Two sliding latches hold a prosthetic hand in its wrist, and each must carry the full 250 N pull alone; 300 are made a year. A latch works in a groove 2.8 mm wide and 20 mm across in a 23.88 mm journal, whose loaded wall is flat up to a diameter of 21.3 mm and slopes away beyond it, and shares its plane with the other latch, turned by 180 degrees about the journal's axis, inside a bore of 44 mm. With y along the slide from that axis, two springs 3 mm across at x 2.1 and 6.5 press it toward -y with 10 N at rest, and the wearer frees it by pressing its other end 2.2 mm inward, in a finger well that is turned 12 degrees from the slide, toward +x, with its floor 20.5 mm from the axis, in a ring of 47 mm diameter, where nothing may stand above the ring's surface. The pull presses the latch flat against the end of a plastic bush of 24 mm bore round the journal. A guide with 0.2 mm of play at the latch's sides stops it by a shoulder at y -14 at rest, and by a wall at y 14.7 when pressed.

Pressing on one side must clear the groove on the other, so the latch is a hook: a stem at the button, an arm round the journal, and a tip in the groove beyond it. Everything lies in one plane, so I cut it by laser from 2.5 mm stainless 304.

The inner arc has a radius of 12.35 mm and is set 2.2 mm off centre. At rest the tip overlaps the journal by 1.8 mm; pressed home, the arc is concentric and clears the journal by 0.4 mm all round. It bears on the flat of the groove's wall along about 7 mm, so 250 N give 250 / (7 x 2.5) = 14 MPa of shear. Two other stresses are higher. The contact is a crescent, 0.5 mm wide at most and about 2.2 mm² in all, which sees 250 / 2.2 = 114 MPa. The load also stands 1.6 mm inside the bush's edge; if the arm, 3.15 mm wide, takes all of that moment, it bends with 250 x 1.6 x 6 / (3.15 x 2.5²) = 122 MPa. Stainless 304 yields at about 205 MPa, so one latch holds.

The hook keeps to x 0.8 and beyond, which leaves 1.6 mm to its twin. Two steps at the tip seat the springs. The button ends on a radius of 23.2 mm, 0.3 mm under the ring's surface, with its corners rounded for the finger.

The part in OpenSCAD (millimetres):

```openscad
// Wrist latch. A hook that reaches half round the spindle into its groove; its stem, on the other side, presses it out.

$fn = 180;

WRIST_BORE = 24;
RING_D = 47;
LATCH_T = 2.5;
LATCH_R = 15.5;
LATCH_TRAVEL = 2.2;
LATCH_STEM = [0.8, 8.3];
LATCH_TIP_R = 23.2;
LATCH_HEEL = [11, -14];  // the corner that stops a latch
LATCH_FLANK = [-8.5, 4];  // the ends of the side that guides it
LATCH_SPRINGS = [[2.1, 12.5], [6.5, 11.7]];
FLANK_ROUND = 6;
TIP_ROUND = 1;

inner = LATCH_STEM[0];
outer = LATCH_STEM[1];
y0 = LATCH_SPRINGS[0][1];
y1 = LATCH_SPRINGS[1][1];
step_x = (LATCH_SPRINGS[0][0] + LATCH_SPRINGS[1][0]) / 2;

function polar(r, angle) = r * [cos(angle), sin(angle)];

function unit(v) = v / norm(v);

// The arc that rounds a convex corner of an anticlockwise polygon.
function rounded(before, here, after, r, steps = 16) =
    let (
        a = unit(before - here),
        b = unit(after - here),
        centre = here + (a + b) * r / abs(cross(a, b)),
        start = atan2(a[0], -a[1]),
        end = atan2(-b[0], b[1])
    )
    [for (i = [0:steps]) centre + polar(r, start + (end - start) * i / steps)];

module stem() {
    offset(r = TIP_ROUND) offset(delta = -TIP_ROUND)
        intersection() {
            translate([inner, -RING_D]) square([outer - inner, RING_D]);
            circle(LATCH_TIP_R);
        }
}

module hook() {
    low = [LATCH_R, LATCH_FLANK[0]];
    high = [LATCH_R, LATCH_FLANK[1]];
    shoulder = [outer, y1];
    polygon(concat(
        [[inner, LATCH_HEEL[1]], LATCH_HEEL],
        rounded(LATCH_HEEL, low, high, FLANK_ROUND),
        rounded(low, high, shoulder, FLANK_ROUND),
        [shoulder, [step_x, y1], [step_x, y0], [inner, y0]]
    ));
}

linear_extrude(LATCH_T)
    difference() {
        union() {
            stem();
            hook();
        }
        translate([0, -LATCH_TRAVEL]) circle(WRIST_BORE / 2 + 0.35);
    }
```
